In an RF matching unit, a motor turns a capacitor's shaft that may be live at 2.5 kV peak, 13.56 MHz. This wheel drives the shaft, keeps it insulated and limits its travel.

Axial distances run from the earthed bulkhead's rear face.

- Shaft: 6 mm, starting at 8 mm, with a flat 2.5 mm from its axis up to 19 mm.
- Two earthed brass gears, module 1, 20°, with teeth from 6 to 13 mm: a 22-tooth motor pinion 29 mm above the shaft, and a 26-tooth sensor gear 31 mm below.
- Capacitor frame: face at 24 mm, 8 mm thick. A curved slot 5 mm wide, at 9.5 mm radius, has its end centres 87° either side of straight down.
- Travel: 90° each way from mid-position, where the flat faces up. The slot must stop it there against the motor's full 1 N m.
- Motor screw heads reach 3 mm.
- Air: 5 to 40 °C.
- 600 a year.

The wheel itself is the insulator. It is acetal, and its outermost live metal, the set screw's end, stays about 6.5 mm from the pinion's teeth. The part is turned from bar and hobbed.

The 29 mm centre distance leaves 36 teeth beside the pinion's 22. At stall they carry 1 N m / 11 mm = 91 N, or 91 / (7 × 1 × 0.38) = 34 MPa in bending, about half of acetal's yield.

A 4 mm steel pin, pressed into a hole in the rear face, runs in the slot. Its 0.5 mm of play at each end adds 3° to the 87°. With the pin in the wheel, stall torque goes straight into the frame and not through the shaft's set screw. The pin takes 1 N m × 36/22 / 9.5 mm = 172 N. Its hole is 11 mm deep, which keeps the pressure at the mouth near 22 MPa.

The hub is 27 mm across. That leaves 2 mm outside the pin hole and lets an 8 mm long M4 set screw, live like the shaft, end 3 mm below the surface. The screw sits opposite the pin. At 17 mm long, the wheel clears the frame by 1 mm.

The part in CadQuery (millimetres):

```python
"""Coupling. The rotor's wheel: insulates it from the motor's pinion and the sensor's gear, and carries the stop pin.

z = 0 is the toothed front face, 6 mm behind the bulkhead's rear face. +z points to the capacitor frame, and +y is up in mid-position.
"""

import math
import cadquery as cq

JOURNAL_D = 6
MODULE = 1
DRIVE_TEETH = 36
GEAR_W = 7
BACKLASH = 0.1
COUPLING_D, COUPLING_L, GEAR_HUB, GEAR_L, SET_SCREW_AT = 27, 17, 18, 14, 10
STOP_R = 9.5
STOP_D = 4
STOP_IN = 11


def make_gear(teeth, hub=GEAR_HUB, length=GEAR_L):
    """A 20 degree involute wheel on a hub, with an M4 set screw toward +y."""
    pitch, angle = MODULE * teeth / 2, math.radians(20)
    base, root, tip = pitch * math.cos(angle), pitch - 1.25 * MODULE, pitch + MODULE
    middle = pitch + 0.2 * MODULE

    def flank(r, tooth, side):
        roll = math.acos(min(1, base / r))
        half = (math.pi * MODULE / 2 - BACKLASH) / (2 * pitch) + math.tan(angle) - angle - math.tan(roll) + roll
        turn = 2 * math.pi * tooth / teeth + side * half
        return r * math.cos(turn), r * math.sin(turn)

    profile = cq.Workplane("XY").moveTo(*flank(base, 0, -1))
    for k in range(teeth):
        profile = (
            profile.threePointArc(flank(middle, k, -1), flank(tip, k, -1))
            .lineTo(*flank(tip, k, 1))
            .threePointArc(flank(middle, k, 1), flank(base, k, 1))
            .lineTo(*flank(root, k, 1))
            .lineTo(*flank(root, k + 1, -1))
            .lineTo(*flank(base, k + 1, -1))
        )

    set_screw = cq.Workplane("XZ", origin=(0, 0, SET_SCREW_AT)).circle(2).extrude(-hub / 2)
    return (
        profile.close()
        .extrude(GEAR_W)
        .union(cq.Workplane("XY").circle(hub / 2).extrude(length))
        .faces(">Z")
        .workplane(origin=(0, 0, length))
        .hole(JOURNAL_D)
        .cut(set_screw)
    )


coupling = (
    make_gear(DRIVE_TEETH, COUPLING_D, COUPLING_L)
    .faces(">Z")
    .workplane(origin=(0, -STOP_R, COUPLING_L))
    .hole(STOP_D, STOP_IN)
)

result = coupling
```
